This is the spine of a 500 kg vacuum sheet lifter, and also its vacuum tank: at least 9 litres, down to -85 kPa. Four sleeves, 80 mm long with 84.25 mm square bores, slide along it. Each bears 1,226 N, which acts 44 mm nearer the middle than the sleeve's centre; the two on one side can stand 935 and 735 mm from the middle. Clamps hold it 150 mm either side of the middle, and twice the load may leave no set.

An M8 stud with an 18 mm hub stops the sleeves at each end, outside end plates that close the bore 1,926 mm apart. Port bosses have 23.8 mm spigots at +10 and +115 mm and 15.8 mm spigots at +42 and +76 mm on the rear face, and one of 15.8 mm at -60 mm underneath. We need 200 a year.

One closed square tube can be rail, girder and tank together. S235 tube, 82.55 mm across, leaves 0.85 mm a side in the sleeves, and its 4 mm wall leaves room for 10.7 litres between the end plates.

With two sleeves right out, the moment at the clamp is 1,226 x (741 + 541) = 1.57 kN m. On about 30,000 mm³ that gives 52 MPa, so twice the load stays well under yield. Full vacuum bends the flat walls by only about 15 MPa.

The tube is sawn to 2,000 mm and drilled. An 8.5 mm hole lies 15 mm from each end, on top, which lets a sleeve's centre reach 936 mm. The 24 and 16 mm port holes centre the boss spigots with 0.1 mm all round. Four of the five sit at mid-height of the rear wall, where bending stress is least. Nothing is drilled for the clamps.

The part in build123d (millimetres):

```python
"""Beam."""

from build123d import *

BEAM = (82.55, 4, 6)
BEAM_L = 2000
BEAM_SIDE = BEAM[0] / 2
STOP_IN = 15  # from a tube's end to its stop knob
PUMP_PORT, GAUGE_PORT, SWITCH_PORT, VALVE_PORT, DRAIN_PORT = 10, 42, 76, 115, -60
SMALL_BOSS, LARGE_BOSS = (19.05, 8, 16), (28.575, 12, 24)  # (outside, height, hole in the tube)
STOP_HOLE = 8.5
Y = Vector(0, 1, 0)
Z = Vector(0, 0, 1)


def tube_section(size):
    across, wall, radius = size
    with BuildSketch() as section:
        RectangleRounded(across, across, radius)
        RectangleRounded(across - 2 * wall, across - 2 * wall, radius - wall, mode=Mode.SUBTRACT)
    return section.sketch


def wall_hole(at, way, d, wall):
    """A drilled hole through one wall, from its outer face inward."""
    return Solid.make_cylinder(d / 2, wall + 0.5, Plane(origin=at, z_dir=way))


BEAM_STOPS = [(s * (BEAM_L / 2 - STOP_IN), 0, BEAM_SIDE) for s in (-1, 1)]
BEAM_PORTS = [((PUMP_PORT, BEAM_SIDE, 0), -Y, LARGE_BOSS), ((VALVE_PORT, BEAM_SIDE, 0), -Y, LARGE_BOSS),
              ((GAUGE_PORT, BEAM_SIDE, 0), -Y, SMALL_BOSS), ((SWITCH_PORT, BEAM_SIDE, 0), -Y, SMALL_BOSS),
              ((DRAIN_PORT, 0, -BEAM_SIDE), Z, SMALL_BOSS)]

with BuildPart() as beam:
    extrude(Plane.YZ * tube_section(BEAM), BEAM_L / 2, both=True)
    add([wall_hole(at, -Z, STOP_HOLE, BEAM[1]) for at in BEAM_STOPS], mode=Mode.SUBTRACT)
    add([wall_hole(at, way, boss[2], BEAM[1]) for at, way, boss in BEAM_PORTS], mode=Mode.SUBTRACT)

result = beam.part
```
